Each pole of our withdrawable 12 kV breaker plugs into the cubicle with two parallel arms, 275 mm apart. One design serves both, so we need 6,000 a year.

Lengths count from the terminal's end face. This is flat, 38 mm across, with an M12 thread 23 mm deep in its centre. The arm ends at 216 mm. There the truck's sprung contact grips a round of 35 mm, and the last 19 mm must stay bare. An insulating sleeve with a 37 mm bore is pushed on over that end and stretched onto the rest.

The arm carries 1250 A, and the whole pole may lose only 80 W. At the 80 kA fault peak the arms push apart with 4,650 N per metre. That is 1,000 N on each, or 110 N·m at the terminal's face.

One person lifts the pole, so spare weight should go. It works indoors, from -5 to 40 °C.

Two demands pull against each other here: low loss asks for copper, and lifting the pole asks for less of it. The arm is turned from copper ETP and silvered. It is 38 mm across like the terminal, and 35 mm over the last 19 mm.

A 25 mm bore removes 96 cm³, or 0.86 kg. The thinnest section, at the tip, keeps π/4 × (35² − 25²) = 471 mm² and runs at 2.7 A/mm² at most.

The bore also gives access to a single M12 screw and its 24 mm washer, at the bottom. The 20 mm floor leaves 18.4 mm of a 40 mm screw in the terminal. Tightened to 80 N·m, it pulls about 80 / (0.2 × 0.012) = 33 kN. The joint would then open at 33 kN × 5.3 mm = 175 N·m, against the fault's 110.

The 35 mm tip passes freely through the sleeve, and its 2 mm radius leads it into the truck's contact.

The model, in FreeCAD:

```python
"""Arm."""

import FreeCAD as App
import Part
from FreeCAD import Vector

TIP_D, TIP_L = 35, 19
ARM_D, ARM_L, ARM_BORE, ARM_FLOOR = 38, 216, 25, 20
ARM_HOLE = 13

arm = Part.makeCylinder(ARM_D / 2, ARM_L - TIP_L)
tip = Part.makeCylinder(TIP_D / 2, TIP_L, Vector(0, 0, ARM_L - TIP_L))
arm = arm.fuse(tip).removeSplitter()
arm = arm.makeFillet(2, [e for e in arm.Edges if e.CenterOfMass.z > ARM_L - 0.1])

bore = Part.makeCylinder(ARM_BORE / 2, ARM_L - ARM_FLOOR + 1, Vector(0, 0, ARM_FLOOR))
hole = Part.makeCylinder(ARM_HOLE / 2, ARM_L + 2, Vector(0, 0, -1))
arm = arm.cut(bore).cut(hole)

result = arm
Part.show(result)
```
